We need the pivot on the driven side of a tilting head, 300 a year. It carries the head in a plain bush and centres the gear sector that tilts it.

Measure everything outward from the seat on the housing. The housing has a 25 mm hole, 11 mm deep, four M8 threads at ±24 mm across and ±13 mm up, and an 8 mm dowel 29 mm to one side. The sector's inner face lies at 11 mm. Its hub is 76 mm across and 31.8 mm long, with a 30 mm bore, and has the same screw and dowel pattern. The bush has a 30 mm bore from 44 to 64 mm. An angle dial with a 6.6 mm centre hole turns with the pivot, its back at 64.5 mm.

A cover plate's edge stands 1 mm proud of the seat, 22 mm below the axis, and must be cleared. The sector passes 110 N m to the housing. The bush loads the pivot with 1,200 N.

The torque should go straight from sector to housing, and the pivot should only centre and carry. So I make it one turned piece of S355 with a flange clamped between the two.

The flange is 76 mm across and 11 mm thick, with four 9 mm holes for the M8 screws and a close hole for the dowel, which runs through all three parts. Two flats bring it to 42 mm high, so it clears the cover plate's edge by 1 mm.

A 24.98 mm spigot, 11 mm long, centres it in the housing. Outside the flange, the shaft is 29.98 mm under the sector's hub for a close fit. It drops to 29.9 mm in the bush, where the two bushes stand in a bolted frame and need play. Ignoring any help from the hub, bending at the flange is 1,200 N × 43 mm = 52 N m, or 20 MPa.

The shaft ends at 64.5 mm with an M6 thread, so the dial seats on it clear of the bush.

CAD program (FreeCAD, mm):

```python
"""Near trunnion: z = 0 is the seat on the housing, z points outward, -x is up and y runs across."""

import FreeCAD as App
import Part
from FreeCAD import Vector

LEAD_IN = 0.5  # chamfer on bores, spigots and shaft ends
SLIP = 0.02  # play of a keyed or piloted fit, off the shaft
SIDE_Y = 147
SIDE_T = 4
JOURNAL = 30
PIVOT_COLLAR_T = 4
PIVOT_T = 12
END_PLAY, PIVOT_RUN = 0.2, 0.1  # the bushes stand in a bolted frame, so their journals have more play
SHIM_T = 1
DIAL_Y = SIDE_Y + SIDE_T + PIVOT_T + 0.5
WORM_OFF = 28
SECTOR_W = 18
SECTOR_HUB = 76
SECTOR_BOLTS = [(x * 24, z * 13) for x in (-1, 1) for z in (-1, 1)]  # four M8 and a dowel, through the trunnion's flange into the housing
SECTOR_DOWEL = 8
SECTOR_DOWEL_AT = (29, 0)
SECTOR_Y = SIDE_Y - WORM_OFF - SECTOR_W / 2  # its inner face
SECTOR_HUB_L = SIDE_Y - PIVOT_COLLAR_T - END_PLAY - SHIM_T - SECTOR_Y
HOUSING_NEAR = -100
END_T = 12
TRUNNION_SPIGOT = 25
TRUNNION_FLATS = 42
END_FLAT = 1
METRIC = {3: (0.5, 3.4, 5.5, 2.5, 5.5, 2.4, 3.2, 7, 0.5), 4: (0.7, 4.5, 7, 3, 7, 3.2, 4.3, 9, 0.8), 5: (0.8, 5.5, 8.5, 4, 8, 4.7, 5.3, 10, 1),
          6: (1, 6.6, 10, 5, 10, 5.2, 6.4, 12, 1.6), 8: (1.25, 9, 13, 6, 13, 6.8, 8.4, 16, 1.6), 10: (1.5, 11, 16, 8, 16, 8.4, 10.5, 20, 2)}
PITCH, CLEAR = ({d: row[k] for d, row in METRIC.items()} for k in (0, 1))
CORE = {d: round(d - pitch + 0.001, 1) for d, pitch in PITCH.items()}


def turned(profile):
    """A solid of revolution about z, from (diameter, z) corners."""
    points = [Vector(d / 2, 0, z) for d, z in profile]
    face = Part.Face(Part.makePolygon(points + points[:1]))
    return face.revolve(Vector(0, 0, 0), Vector(0, 0, 1), 360)


def drill_depth(thread, length):
    return length + 1.5 * PITCH[thread] + 0.1


def tapped(thread, length):
    """A blind tapped hole down from z = 0, with its drill's point."""
    depth, core = drill_depth(thread, length), CORE[thread]
    return turned([(0, 0), (thread, 0), (thread, -length), (core, -length), (core, -depth), (0, -depth - 0.3 * core)])


def shaft_end(d, z, way):
    """Two corners that chamfer a shaft's end at z; way is +1 at the top."""
    return [(d, z - way * LEAD_IN), (d - 2 * LEAD_IN, z)][::way]


END_THREAD_L = 14  # M6 in shaft ends


def on_trunnion(x, z):
    """A point of the housing's near end, as the trunnion and the sector see it."""
    return -z, x


FLANGE_BOLTS, FLANGE_DOWEL = [on_trunnion(*point) for point in SECTOR_BOLTS], on_trunnion(*SECTOR_DOWEL_AT)
NEAR_SEAT = HOUSING_NEAR + END_FLAT
SPIGOT_L = END_T - END_FLAT


def trunnion_profile(spigot, collar_d, collar, length, seat=0):
    """z = 0 lies on the housing's end; the sector's seat lies between collar and journal."""
    step = [(JOURNAL - SLIP, collar), (JOURNAL - SLIP, collar + seat - LEAD_IN)] if seat else []
    return [(0, -SPIGOT_L), *shaft_end(spigot, -SPIGOT_L, -1), (spigot, 0), (collar_d, 0), *shaft_end(collar_d, collar, 1),
            *step, (JOURNAL - PIVOT_RUN, collar + seat), *shaft_end(JOURNAL - PIVOT_RUN, length, 1), (0, length)]


NEAR_COLLAR, NEAR_TRUNNION_L = SECTOR_Y + NEAR_SEAT, DIAL_Y + NEAR_SEAT
NEAR_TRUNNION_PROFILE = trunnion_profile(TRUNNION_SPIGOT - SLIP, SECTOR_HUB, NEAR_COLLAR, NEAR_TRUNNION_L, SECTOR_HUB_L)

trunnion = turned(NEAR_TRUNNION_PROFILE)
trunnion = trunnion.common(Part.makeBox(TRUNNION_FLATS, 2 * SECTOR_HUB, 2 * NEAR_TRUNNION_L,
                                        Vector(-TRUNNION_FLATS / 2, -SECTOR_HUB, -NEAR_TRUNNION_L)))  # the flats clear the cover plate's edge
for points, d in ((FLANGE_BOLTS, CLEAR[8]), ([FLANGE_DOWEL], SECTOR_DOWEL + SLIP)):
    for x, y in points:
        trunnion = trunnion.cut(Part.makeCylinder(d / 2, 2 * NEAR_TRUNNION_L, Vector(x, y, -NEAR_TRUNNION_L)))
trunnion = trunnion.cut(tapped(6, END_THREAD_L).translated(Vector(0, 0, NEAR_TRUNNION_L)))

result = trunnion
Part.show(result)
```
